- Turns a rotary table; the mating pinion has 14 teeth and the ratio is 10:1.
- Datum: the gear's seating face on the ring below.
- Pinion: normal module 0.8, 20°, right-hand helix 18.6°, profile shift +0.3, 65 mm centres, teeth from -0.5 to 8.5.
- Ring below: 92 mm socket, 2.5 deep. Eight M4 x 16 screws on a 100 circle must reach 13 below the seat, and two 4 mm pins stand on the same circle. Counted anticlockwise from above, with the pinion at 180°, the screws stand at 22.5° and every 45° on, and the pins at 100° and 280°.
- A fixed 84 mm rim stands inside the gear.
- Fixed screw tips come down to 8.6 above the seat, 47 mm from the axis. The room is 122 across and 9 high.
- Torque 20 N m rated, 60 N m peak. Lost motion at most 5 arcmin.
- Lithium grease, 10,000 h.
- 400 a year.

The ratio gives 140 teeth, left-handed. A shift of -0.3 cancels the pinion's and keeps the 65 mm centres. The tooth force is 20 N m / 59.1 mm = 338 N, and 1,015 N at peak. A face of 8 mm gives one full tooth of overlap along the helix.

Quenching would warp so thin a ring, and the flanks would then need grinding. So it is tempered 42CrMo4, turned and drilled, with its seat ground first and the teeth hobbed last on that seat. Nitriding afterwards hardens the flanks against pitting.

A 91.99 spigot, 2 long, centres the gear; the pin holes are 4.03 and only clock it. The 86 bore is no seat and passes the fixed rim with 1 mm of air.

Inside 110 mm the web is 7 thick, which clears the screw tips by 1.6. Counterbores 4 deep sink the M4 heads flush. Thinned teeth here and on the pinion give 2.5 arcmin of play.

The part in build123d (millimetres):

```python
"""Ring gear. Left-handed, with a tooth toward the pinion on its lower face."""

from math import acos, atan, cos, degrees, pi, radians, sin, tan
from build123d import *

LEAD = 0.5  # lead-in chamfer
CLEAR = {2.5: 2.9, 3: 3.4, 4: 4.5, 5: 5.5}  # ISO 273 medium
CENTRES = 65  # table axis to input axis
MODULE, PRESSURE_ANGLE, PINION_TEETH, GEAR_TEETH = 0.8, 20, 14, 140
SHIFT, BACKLASH = 0.3, 0.02  # plus on the pinion, minus on the gear; thinning of each, 0.05 module or 2.5 arcmin in all
HELIX = degrees(acos(MODULE * (PINION_TEETH + GEAR_TEETH) / (2 * CENTRES)))
GEAR_W, GEAR_BORE = 8, 86
GEAR_SPIGOT_D, GEAR_SPIGOT_H, GEAR_SPIGOT_PLAY = 92, 2, 0.01
GEAR_WEB_D, GEAR_WEB_T = 110, 7  # the web passes under the tips of the fixed screws
GEAR_PCD = 100
GEAR_SCREW = 4
GEAR_SCREWS = 8
GEAR_CBORE_D, GEAR_CBORE_H = 8, 4
GEAR_DOWEL_ANGLE = 100
GEAR_DOWEL_HOLE = 4.03  # the spigot centres the gear, and the dowels only clock it
ON_FLOOR = (Align.CENTER, Align.CENTER, Align.MIN)


def polar(radius, angle):
    return radius * cos(radians(angle)), radius * sin(radians(angle))


def circle_of(pcd, count, start=0):
    return [polar(pcd / 2, start + 360 * k / count) for k in range(count)]


def chamfered(corners):
    """(diameter, z) points of a half section; a third number breaks that corner."""
    points = []
    for k, (d, z, *size) in enumerate(corners):
        here = Vector(d / 2, z)
        ends = [Vector(c[0] / 2, c[1]) for c in (corners[k - 1], corners[(k + 1) % len(corners)])]
        points += [here + (end - here).normalized() * size[0] for end in ends] if size else [here]
    return [(2 * p.X, p.Y) for p in points]


def half_section(*corners):
    with BuildSketch(Plane.XZ) as section:
        with BuildLine():
            Polyline([(d / 2, z) for d, z in chamfered(corners)], close=True)
        make_face()
    return section.sketch


def pitch_d(teeth):
    return MODULE * teeth / cos(radians(HELIX))


def tip_d(teeth, shift):
    return pitch_d(teeth) + 2 * MODULE * (1 + shift)


def twist(teeth, width):
    """Degrees by which the helix turns a wheel's outline over this width."""
    return degrees(2 * width * tan(radians(HELIX)) / pitch_d(teeth))


def toothed_outline(teeth, shift, first):
    """Transverse section of an involute wheel, with a tooth centred at the angle first."""
    pitch, tip = pitch_d(teeth) / 2, tip_d(teeth, shift) / 2
    root = tip - 2.25 * MODULE
    pressure = atan(tan(radians(PRESSURE_ANGLE)) / cos(radians(HELIX)))
    base = pitch * cos(pressure)
    at_base = (pi / 2 + 2 * shift * tan(radians(PRESSURE_ANGLE)) - BACKLASH / MODULE) / teeth + tan(pressure) - pressure
    foot = max(base, root + 0.3 * MODULE)
    radii = [foot + (tip - foot) * k / 4 for k in range(5)]
    flank = [(r, degrees(at_base - tan(acos(base / r)) + acos(base / r))) for r in radii]
    flank.insert(0, (root, flank[0][1] + degrees(0.08 * MODULE / root)))
    step = 360 / teeth
    with BuildLine() as tooth:
        for side in (-1, 1):
            Spline([polar(r, side * a) for r, a in flank])
        CenterArc((0, 0), tip, -flank[-1][1], 2 * flank[-1][1])
        CenterArc((0, 0), root, flank[0][1], step - 2 * flank[0][1])
    return Face(Wire([edge.rotate(Axis.Z, first + k * step) for k in range(teeth) for edge in tooth.edges()]))


GEAR_HOLES = circle_of(GEAR_PCD, GEAR_SCREWS, 180 / GEAR_SCREWS)
GEAR_DOWELS = circle_of(GEAR_PCD, 2, GEAR_DOWEL_ANGLE)

with BuildPart() as gear:
    add(Solid.extrude_linear_with_rotation(toothed_outline(GEAR_TEETH, -SHIFT, 180), (0, 0, 0), (0, 0, GEAR_W), -twist(GEAR_TEETH, GEAR_W)))
    # The spigot centres the gear in the ring below, and stays clear of the socket's floor
    spigot = GEAR_SPIGOT_D - GEAR_SPIGOT_PLAY
    revolve(half_section((0, 0), (0, -GEAR_SPIGOT_H), (spigot, -GEAR_SPIGOT_H, LEAD), (spigot, 0)), Axis.Z)
    with Locations(Plane.XY.offset(GEAR_WEB_T)):
        Cylinder(GEAR_WEB_D / 2, GEAR_W, align=ON_FLOOR, mode=Mode.SUBTRACT)
        CounterSinkHole(GEAR_BORE / 2, GEAR_BORE / 2 + LEAD, GEAR_WEB_T + GEAR_SPIGOT_H, 90)
        with Locations(*GEAR_HOLES):
            CounterBoreHole(CLEAR[GEAR_SCREW] / 2, GEAR_CBORE_D / 2, GEAR_CBORE_H, GEAR_WEB_T)
        with Locations(*GEAR_DOWELS):
            Hole(GEAR_DOWEL_HOLE / 2, GEAR_WEB_T)

result = gear.part
```
